Corner piece of a lamp head's housing, at the lower front of its left side, where the wide upper part steps in to a narrow chin. Datum: the head's tilt axis, head upright; x right, y rear, z up, mm.

- Outer surface, flush with the shell: wide flank at x about -164, chin flank at x -133. Between them the underside starts along a line from (y -38, z 143) to (38, 88) and falls inward at 45°. Behind (38, 88) a second facet starts along a line that climbs toward (150, 108), and falls inward at 22°; the two meet in a crease that reaches the chin at (y 17, z 71).
- Shell: 2.5 thick. It ends on a line from (y -38, z 148) to (41, 91), then straight down at y 41. The jaw is bonded to it and painted with it.
- Front panel: 3 thick, at y -38; its edge lies at least 3 inside the outer surface.
- Inside the chin: the tilt joint's hub, 104 across, round the tilt axis and out to x -128.
- Lower rim: z 62 in front, falling to 26 at y 14, level from there.
- Only light knocks. 150 a year.

The surface runs down the flank, turns under and then drops again along the chin. A shell formed in one piece comes off its mould forward, and would lock there, because the underside drops toward the rear. So this corner is a piece of its own. It could be formed too, and drawn off sideways, but its lip would then be a second piece to bond on. Printed in PA12 powder it comes out whole, and needs neither mould nor supports.

Along the front edge and the chin the wall is 2.5 mm, the same as the shell's, so the two meet flush outside and the front panel fits inside with about 0.5 mm to spare. Behind y -31 and outward of x -141 the root of the lip lines the wall, which is 4.5 mm thick there. The seam edges are drawn back by 0.1 mm to leave room for adhesive.

An edge joint only 2.5 mm wide could crack at a knock. So a lip, 1.5 mm thick, reaches past the seam behind the wide part of the shell: 4 mm at the front of the slanted seam, 9 mm at its rear end, and 7 mm past the upright seam. It lies 0.5 mm inside the shell's inner face, which leaves room for a bed of adhesive but is too loose to line the two pieces up. Their outer faces must be held flush in one cradle while it sets.

The lip stops at x -141. From there the seam runs 10 mm across the underside and 49 mm down the chin, where a bare edge joint could crack at a knock too, and the hub leaves only about 1 mm behind its lower end, too little for such a lip. So once the adhesive has set, and before painting, both pieces are sanded along the inside of that seam and a strip of glass cloth 20 mm wide is laid over it in epoxy, half on each piece, from the lip round the corner and down to the lower rim. It is no more than 0.5 mm thick in all, which leaves about 0.5 mm to the hub.

Bonding comes before painting, so the seam can be filled and disappears under one coat.

CAD program (CadQuery, mm):

```python
"""Left jaw."""

import math
import cadquery as cq

BOND = 0.2
FACE_Y = -38
GABLE = [(0, 400), (152, 362), (164, 142)]  # the outline at the face (x, z)
CHIN_X, CHIN_Z, NAPE = 133, 62, [(14, 26), (170, 26)]
JAW = [(FACE_Y, 143), (38, 88), (150, 108)]  # lower edge of the wide part (y, z)
JAW_DROP = (45, 22)  # degrees by which its two facets fall toward the chin
JAW_LAP = (7, 1.5, 0.5)  # a jaw's lip under the shell: width, thickness and room for adhesive
HEAD_TAPER, DRAFT = 3, 1
SHELL_T = 2.5

FLANK_LEAN = (GABLE[2][0] - GABLE[1][0]) / (GABLE[1][1] - GABLE[2][1])


def gable(inset, depth=0, bottom=0):
    """The head's outline at a depth behind the face, carried on down to bottom."""
    (_, peak), (eave_x, eave_z), _ = GABLE
    narrow, lower = (inset + depth * math.tan(math.radians(angle)) for angle in (HEAD_TAPER, DRAFT))
    half = [(eave_x - narrow + FLANK_LEAN * (eave_z - z), z) for z in (bottom, eave_z - lower + inset * (peak - eave_z) / eave_x)]
    return [*half, (0, peak - lower), *((-x, z) for x, z in half[::-1])]


def jaw_plane(k):
    """One of the two facets under the head's wide part, facing up."""
    (y0, z0), (y1, z1) = JAW[k:k + 2]
    return cq.Plane(
        origin=(GABLE[-1][0], y0, z0),
        xDir=None,
        normal=(-math.tan(math.radians(JAW_DROP[k])), (z0 - z1) / (y1 - y0), 1),
    )


def head_body(inset):
    """The head around the right jaw."""
    front, back = -10 + inset, 190
    body = (
        cq.Workplane("XZ", origin=(0, FACE_Y + front, 0))
        .polyline(gable(inset, front)).close()
        .workplane(offset=front - back)
        .polyline(gable(inset, back)).close()
        .loft(ruled=True)
    )
    beside_chin = (
        cq.Workplane("XY")
        .box(60, 500, 500, centered=(False, True, True))
        .rotate((0, 0, 0), (0, 0, 1), DRAFT)
        .translate((CHIN_X - inset, FACE_Y, 0))
    )
    for k in (0, 1):
        below = cq.Workplane(jaw_plane(k)).workplane(offset=inset).rect(800, 800).extrude(-400)
        body = body.cut(beside_chin.intersect(below))
    return body


CHIN_RIM = [(FACE_Y, CHIN_Z), *NAPE]
JAW_SEAM = [(FACE_Y, JAW[0][1] + 5), (JAW[1][0] + 3, JAW[1][1] + 3)]  # the jaws are bonded on before painting, with glass cloth inside the seam where the lip stops


def before_rim(rim):
    """All that lies before the face and under a rim."""
    outline = [(FACE_Y, 440), (-80, 440), (-80, -10), (rim[-1][0], -10), *rim[::-1]]
    return cq.Workplane("YZ").polyline(outline).close().extrude(210, both=True)


def seam_outline(gap=0):
    (y0, z0), (y1, z1) = ((y - gap, z - gap) for y, z in JAW_SEAM)
    ahead, under = y0 - 10, NAPE[0][1] - 10
    return [(ahead, z0 + (y0 - ahead) * (z0 - z1) / (y1 - y0)), (ahead, under), (y1, under), (y1, z1)]


def make_right_jaw():
    (wide, thick, room), (y0, z0), (y1, z1) = JAW_LAP, *JAW_SEAM
    own = cq.Workplane("YZ").polyline(seam_outline(BOND / 2)).close().extrude(200)
    outside = head_body(0).intersect(own)
    lip = (
        cq.Workplane("YZ", origin=(CHIN_X + 8, 0, 0))
        .polyline([(y0 + wide, z1 - 3 * wide), (y1 + wide, z1 - 3 * wide), (y1 + wide, z1 + wide), (y0 + wide, z0)])
        .close()
        .extrude(40)
        .cut(head_body(SHELL_T + room + thick))
        .intersect(head_body(SHELL_T + room).union(outside))
    )
    return outside.cut(head_body(SHELL_T)).cut(before_rim(CHIN_RIM)).union(lip)


result = make_right_jaw().mirror("YZ")
```
